Front half of a child's prosthetic palm, at most 55 mm across; it covers the finger drive. Datum: wrist centre, z toward the fingers.

- Rear shell: joint at z = 14, bore 27.4 mm, four 2.2 mm screws at radius 15.8 (94, 154, 222, 325°).
- Wrist ball: a crown of 11.7 radius to hold from the front, and a flat ledge at z = 2.6 that must stop the tilt at 10°.
- Worm, 17.2 across, z = 10.6 to 17.4. Its bearing's inner ring ends at z = 16.8, on a 4.96 mm post with 4.1 mm flats from z = 17.5 to 18.4, pulled forward by an M2.5 screw. Thrust 68 N.
- Four finger hinges at radius 17, z = 14 (64, 124, 184, 264°): pins 3 x 16, knuckles 6.2 radius, links 4 thick with teeth to 10 radius and a smooth drum of 8. They swing 90°; no finger may reach the teeth.
- A button's tooth, 4 wide, passes at z = 5.1 to 8.5 on the x axis.
- 50 a year.

One piece has to place the worm, the hinges and the ball relative to each other. The shell is sintered in PA12, then skirt, crown seat, post bore and pin seats are milled in one set-up. That holds the 17 mm centre distance of worm and sectors better than a print can.

A skirt of 27.34 mm reaches back into the rear shell and centres the two. Its inside holds the crown at 11.8 mm radius, and its end is a 10° cone that the ball's ledge meets whichever way the hand leans.

The post sits in a 5 mm bore, and a slot takes its flats so that it can't turn with its screw. The bearing's inner ring rests on the bore's shoulder.

Over each sector stands a hood with 0.8 mm side walls. Its lip rides 0.3 mm over the link's smooth drum, so the teeth stay covered. So thin a lip can't be a stop; the rear shell must end the swing.

The model, in build123d:

```python
"""Front palm."""

import math
from functools import cache
from build123d import *

GAP = 0.15  # seam between printed pieces
LEAD_IN = 0.3  # chamfer on turned ends and bores
RUN = 0.3  # room round printed pieces that move
TAPPING_CLEAR = 2.4
WRIST_TILT = 10
WRIST_PLAY = 0.1
LEDGE_Z = 2.6
CROWN_R = 11.7
PALM_SKIN = ((14.4, -4.2), (17.6, -2), (20.6, 1.5), (22.6, 5), (23.3, 8.5), (22.7, 12), (20.6, 15.7), (16.8, 18.8), (12, 20.8))
PALM_FACE = ((6, 21.5), (0, 21.5))
PALM_BORE_R, SEAT_PLAY, SEAT_END_R = 13.7, 0.03, 0.75  # the shells' register and the root pins' seats are milled, with this play a side
PALM_SCREW_R, PALM_SCREW_ANGLES, PALM_SCREW_Z = 15.8, (94, 154, 222, 325), 16.5
BUTTON_W = 7
TOOTH_W = 4
TOOTH_ZS = (5.1, 8.5)
TOOTH_XS = (11.8, 8.9)
MODULE, PRESSURE_ANGLE, BACKLASH, WORM_R, PIVOT_Z = 0.8, 20, 0.18, 7.8, 14
FINGER_TEETH, FINGER_FIRST, FINGER_COUNT = 23, -92, 7  # teeth of the whole wheel, angle of the first tooth, and teeth cut
DRUM_R = 8
BRIDGE_YS = (2.3, 4.3)
HOOD_RS, HOOD_WALL, HOOD_FOOT, HOOD_END_Y = (7.9, 11.2), 0.8, -62, 1.8  # its end is measured across the closed link
STOP_LEDGE_R, STOP_LEDGE_ANGLE = 8.8, 30
WORM_LEAD = math.pi * MODULE
WORM_ZS = (10.6, 17.4)
BEARING_D = 5
BEARING_W = 5
BEARING_RACE_D = 6.9
BEARING_Z = 11.8
POST_END_Z = 18.4
POST_SCREW_D = 2.5
POST_FLATS, POST_FLAT_L = 4.1, 0.9  # two flats keep the post from turning with its screw
LINK_T = 4
ROOT_PIN_D, ROOT_PIN_L = 3, 16
KNUCKLE_R, ROOT_CONE_R, ROOT_CONE_L, ROOT_CONE_LEAN = 6.2, 5, 11.5, 3
GRIP_RANGE = (-48, 42)
SPREAD = 30.5  # a finger's root on the X axis would stand so far from the hand's axis; the worm's lead adds the rest
DIGITS = {"index": (64, 11, 4), "middle finger": (124, 5, 7), "ring finger": (184, 1, 2), "thumb": (264, 11, 2)}  # place, middle and tip bend
MIN = (Align.CENTER, Align.CENTER, Align.MIN)
MAX = (Align.CENTER, Align.CENTER, Align.MAX)
FAR = 200


def polar(r, angle):
    return r * math.cos(math.radians(angle)), r * math.sin(math.radians(angle))


def pie(r, start, end):
    """A sector of a circle, as a sketch."""
    with BuildSketch() as sector:
        with BuildLine():
            ThreePointArc(polar(r, start), polar(r, (start + end) / 2), polar(r, end))
            Polyline(polar(r, end), (0, 0), polar(r, start))
        make_face()
    return sector.sketch


PITCH_R = MODULE * FINGER_TEETH / 2
PIVOT_R, SECTOR_R = WORM_R + PITCH_R, PITCH_R + MODULE
GAP_ANGLES = [FINGER_FIRST - 360 / FINGER_TEETH * (k - 0.5) for k in range(FINGER_COUNT + 1)]
SPREADS = {digit: SPREAD + place / FINGER_TEETH for digit, (place, _, _) in DIGITS.items()}
PIVOTS = {digit: Rot(0, 0, place) * Location(Plane((PIVOT_R, 0, PIVOT_Z), x_dir=(0, 0, 1), z_dir=(0, 1, 0))) for digit, (place, _, _) in DIGITS.items()}
CLOSED = {digit: spread - GRIP_RANGE[1] for digit, spread in SPREADS.items()}
WORM_ROOM_R, WORM_ROOM_Z = WORM_R + MODULE + RUN, WORM_ZS[1] + 0.4
SEAT_R, SEAT_HALF = ROOT_PIN_D / 2 + SEAT_PLAY, ROOT_PIN_L / 2 + 0.4
SKIRT_R, POST_SEAT_Z = PALM_BORE_R - SEAT_PLAY, POST_END_Z - POST_FLAT_L + 0.1
HOOD_HALF = LINK_T / 2 + RUN + HOOD_WALL


@cache
def palm_skin(proud=0):
    skin = [(r + proud, z) for r, z in PALM_SKIN]
    with BuildPart() as palm:
        with BuildSketch(Plane.XZ):
            with BuildLine():
                Spline(*skin, *PALM_FACE, tangents=((1, 0.45), (-1, 0)), tangent_scalars=(1, 1))
                Polyline(PALM_FACE[-1], (0, skin[0][1]), skin[0])
            make_face()
        revolve(axis=Axis.Z)
    return palm.part.rotate(Axis.Z, 200)


def knuckle(play, length):
    """A ball that runs into a cone along X: a root segment, or the room for it."""
    r = KNUCKLE_R + play
    lean = math.degrees(math.atan((KNUCKLE_R - ROOT_CONE_R) / ROOT_CONE_L))
    end_r = (r - length * polar(1, lean)[1]) / polar(1, lean)[0]
    with BuildPart() as cone:
        with BuildSketch():
            with BuildLine():
                ThreePointArc((-r, 0), polar(r, 135), polar(r, 90 - lean))
                Polyline(polar(r, 90 - lean), (length, end_r), (length, 0), (-r, 0))
            make_face()
        revolve(axis=Axis.X)
    return cone.part.rotate(Axis.X, 180).rotate(Axis.Z, ROOT_CONE_LEAN)


def root_room(digit):
    """The way of a sector, up to the rear shell's ledge that its last tooth closes on, and the seat of its pin."""
    last = GAP_ANGLES[-1] + CLOSED[digit]
    heel = polar(SECTOR_R, last + 2)[1] + 2 * RUN
    with BuildSketch() as ledge:
        add(pie(SECTOR_R + 2 * RUN, last - STOP_LEDGE_ANGLE, last))
        with Locations(Rot(0, 0, last)):
            add(tooth_gap())
        Circle(STOP_LEDGE_R, mode=Mode.SUBTRACT)
    with BuildPart() as room:
        Cylinder(SEAT_R, 2 * SEAT_HALF)
        fillet(room.edges().filter_by(GeomType.CIRCLE), SEAT_END_R)
        with BuildSketch():
            Circle(SECTOR_R + RUN)
            with Locations((0, max(heel, BRIDGE_YS[1] + RUN))):
                Rectangle(FAR, FAR, align=(Align.CENTER, Align.MIN), mode=Mode.SUBTRACT)
            add(ledge.sketch, mode=Mode.SUBTRACT)
        extrude(amount=LINK_T / 2 + RUN, both=True)
    return PIVOTS[digit] * room.part


def hood(digit):
    """A channel over a sector's teeth, shut by a lip that rides close over the link's drum."""
    across = lambda y: Rot(0, 0, CLOSED[digit]) * Pos(0, y)
    with BuildPart() as channel:
        with BuildSketch():
            add(pie(HOOD_RS[1], HOOD_FOOT, 45))
            Circle(HOOD_RS[0], mode=Mode.SUBTRACT)
            with Locations(across(HOOD_END_Y)):
                Rectangle(FAR, FAR, align=(Align.CENTER, Align.MIN), mode=Mode.SUBTRACT)
        extrude(amount=HOOD_HALF, both=True)
        fillet(channel.faces().sort_by(SortBy.AREA)[-1].edges(), HOOD_WALL - RUN)
        with BuildSketch():
            Circle(SECTOR_R + RUN)
            with Locations(across(HOOD_END_Y - HOOD_WALL)):
                Rectangle(FAR, FAR, align=(Align.CENTER, Align.MIN), mode=Mode.SUBTRACT)
            Circle(DRUM_R + RUN)
        extrude(amount=LINK_T / 2 + RUN, both=True, mode=Mode.SUBTRACT)
    return PIVOTS[digit] * channel.part


def tooth_gap():
    """A gap along X: involute flanks from the base circle to the tip, over a round bottom."""
    base = PITCH_R * polar(1, PRESSURE_ANGLE)[0]
    involute = lambda r: math.sqrt((r / base) ** 2 - 1) - math.acos(base / r)
    half = (WORM_LEAD / 2 + BACKLASH) / 2 / PITCH_R - involute(PITCH_R)
    foot, middle, tip = [polar(r, math.degrees(half + involute(r))) for r in (base, PITCH_R + 0.1, SECTOR_R + 0.05)]
    bottom = (foot[0] - 0.1, foot[1])
    with BuildSketch() as gap:
        with BuildLine():
            RadiusArc((bottom[0] - foot[1], 0), bottom, foot[1])
            Line(bottom, foot)
            ThreePointArc(foot, middle, tip)
            Polyline(tip, (tip[0] + 1, tip[1]), (tip[0] + 1, 0))
            mirror(about=Plane.XZ)
        make_face()
    return gap.sketch


race, pilot = BEARING_Z + BEARING_W, BEARING_D / 2
stop = lambda r: LEDGE_Z / math.cos(math.radians(WRIST_TILT)) + r * math.tan(math.radians(WRIST_TILT))
with BuildPart() as shell:
    add(palm_skin())
    split(bisect_by=Plane.XY.offset(PIVOT_Z), keep=Keep.TOP)
    with BuildSketch(Plane.XZ):  # the skirt centres the shell, holds the ball's crown from the front and ends the wrist's tilt
        Polygon((0, stop(0)), (SKIRT_R - LEAD_IN, stop(SKIRT_R - LEAD_IN)), (SKIRT_R, stop(SKIRT_R) + LEAD_IN), (SKIRT_R, PIVOT_Z), (0, PIVOT_Z), align=None)
    revolve(axis=Axis.Z)
    with BuildSketch(Plane.XZ):
        Polygon((0, 0), (WORM_ROOM_R, 0), (WORM_ROOM_R, WORM_ROOM_Z), (BEARING_RACE_D / 2 + 1, WORM_ROOM_Z), (BEARING_RACE_D / 2, race),
                (pilot + 0.2, race), (pilot, race + 0.2), (pilot, POST_SEAT_Z), (0, POST_SEAT_Z), align=None)
    revolve(axis=Axis.Z, mode=Mode.SUBTRACT)
    with BuildSketch(Plane.XY.offset(POST_SEAT_Z)):  # slot for the post's flats
        Circle(pilot + GAP)
        Rectangle(FAR, POST_FLATS + 2 * GAP, mode=Mode.INTERSECT)
    extrude(amount=POST_FLAT_L + 0.1, mode=Mode.SUBTRACT)
    Sphere(CROWN_R + WRIST_PLAY, mode=Mode.SUBTRACT)
    with Locations((0, 0, PALM_FACE[-1][1])):
        CounterSinkHole(POST_SCREW_D / 2 + 0.1, 2.8, counter_sink_angle=90)
    with BuildSketch():  # a notch for each root
        with Locations(*[Rot(0, 0, place) * Pos(PIVOT_R + KNUCKLE_R, 0) for place, _, _ in DIGITS.values()]):
            SlotCenterToCenter(2 * KNUCKLE_R, 2 * (KNUCKLE_R + RUN))
    extrude(amount=FAR, mode=Mode.SUBTRACT)
    with Locations(*[Rot(0, 0, place) * Pos(0, 0, PIVOT_Z) for place, _, _ in DIGITS.values()]):  # the skirt passes the sectors
        Box(FAR, LINK_T + 2 * RUN, PIVOT_Z, align=(Align.MIN, Align.CENTER, Align.MAX), mode=Mode.SUBTRACT)
    for digit, pivot in PIVOTS.items():
        add(root_room(digit), mode=Mode.SUBTRACT)
        add(pivot * Rot(0, 0, CLOSED[digit]) * knuckle(RUN + 0.05, ROOT_CONE_L), mode=Mode.SUBTRACT)
        add(hood(digit))
    with Locations((TOOTH_XS[0], 0, TOOTH_ZS[1] + RUN)):
        Box(BUTTON_W, TOOTH_W + 2 * RUN, PIVOT_Z, align=MAX, mode=Mode.SUBTRACT)
    with Locations(*[(*polar(PALM_SCREW_R, angle), PALM_SCREW_Z) for angle in PALM_SCREW_ANGLES]):
        Cylinder(TAPPING_CLEAR / 2, PALM_SCREW_Z - PIVOT_Z, align=MAX, mode=Mode.SUBTRACT)
        Cylinder(2.3, PIVOT_Z, align=MIN, mode=Mode.SUBTRACT)

result = shell.part
```
